- A fan draws air through a finned heat sink into a duct behind it. The sink works raised by 19 mm, and air would then slip beneath its fins. This part closes that space.
- Heights are from the floor's top face, depths from the sink's rear face.
- The fins are 36 mm tall. Their lower edge is at 80 mm when raised and 61 mm when lowered. A plate moves with them, its rear edge in line with the sink's. Nothing may touch them.
- The duct starts 1.5 mm behind the sink, is 126 mm wide inside and covers the floor there. It is fitted after this part.
- The floor has 3.4 mm holes 14.5 mm behind the sink, 45 mm to either side of the middle. Screws come from below.
- Load: the fan's draught only. The air is warm and dry.
- Yearly need: 1,500.

Only a draught loads this part, so a simple angle of 1.5 mm galvanised steel, lasered and bent once, is enough.

- **Height:** 76 mm. That leaves a 4 mm gap under the raised fins, where the sink does its work. With the sink lowered, the wall covers 15 mm of the fins and leaves 21 of their 36 mm open. A taller wall would close more of them.
- **Position:** the upright stands in the mouth of the duct, 1.5 mm behind the sink, so the sink can rise and fall past it.
- **Width:** 125 mm, which leaves 0.5 mm on each side within the duct.
- **Foot:** about 21 mm long and turned to the rear, away from the moving sink. Two 4.2 mm holes take self-clinching M3 nuts. Loose nuts could not be held, because the duct covers the foot when the screws go in from below.

The model, in CadQuery:

```python
"""Baffle. Shuts off the air below the raised fins.

The floor's top face is at z = 12, the sink's rear face at y = 138; y grows to the rear.
"""

import cadquery as cq


def grid(xs, ys):
    return [(x, y) for x in xs for y in ys]


def pm(half, middle=0):
    return middle - half, middle + half


FOOT_H = 10
THIN, THICK = 1.5, 2  # sheet gauges; a brake bend's inner radius is its gauge
FLOOR = FOOT_H + THICK
CLINCH = {3: (4.2, 6.3, 1.5), 4: (5.4, 7.9, 2)}
DUCT_X = 63
DUCT_Y = 139.5
BAFFLE_Z = 88
BAFFLE_SCREWS = grid(pm(45), (DUCT_Y + 13,))

y, z = DUCT_Y + THIN / 2, FLOOR + THIN / 2
bottom, top = pm(THIN / 2, z)
front, back = pm(THIN / 2, y)

baffle = (
    cq.Workplane("YZ")
    .polyline([
        (front, bottom),
        (y + 20, bottom),
        (y + 20, top),
        (back, top),
        (back, BAFFLE_Z),
        (front, BAFFLE_Z),
    ])
    .close()
    .extrude(DUCT_X - 0.5, both=True)
    .edges(cq.selectors.NearestToPointSelector((0, front, bottom)))
    .fillet(2 * THIN)
    .edges(cq.selectors.NearestToPointSelector((0, back, top)))
    .fillet(THIN)
)

screw_holes = (
    cq.Workplane("XY", origin=(0, 0, FLOOR))
    .pushPoints(BAFFLE_SCREWS)
    .circle(CLINCH[3][0] / 2)
    .extrude(THIN)
)

result = baffle.cut(screw_holes)
```
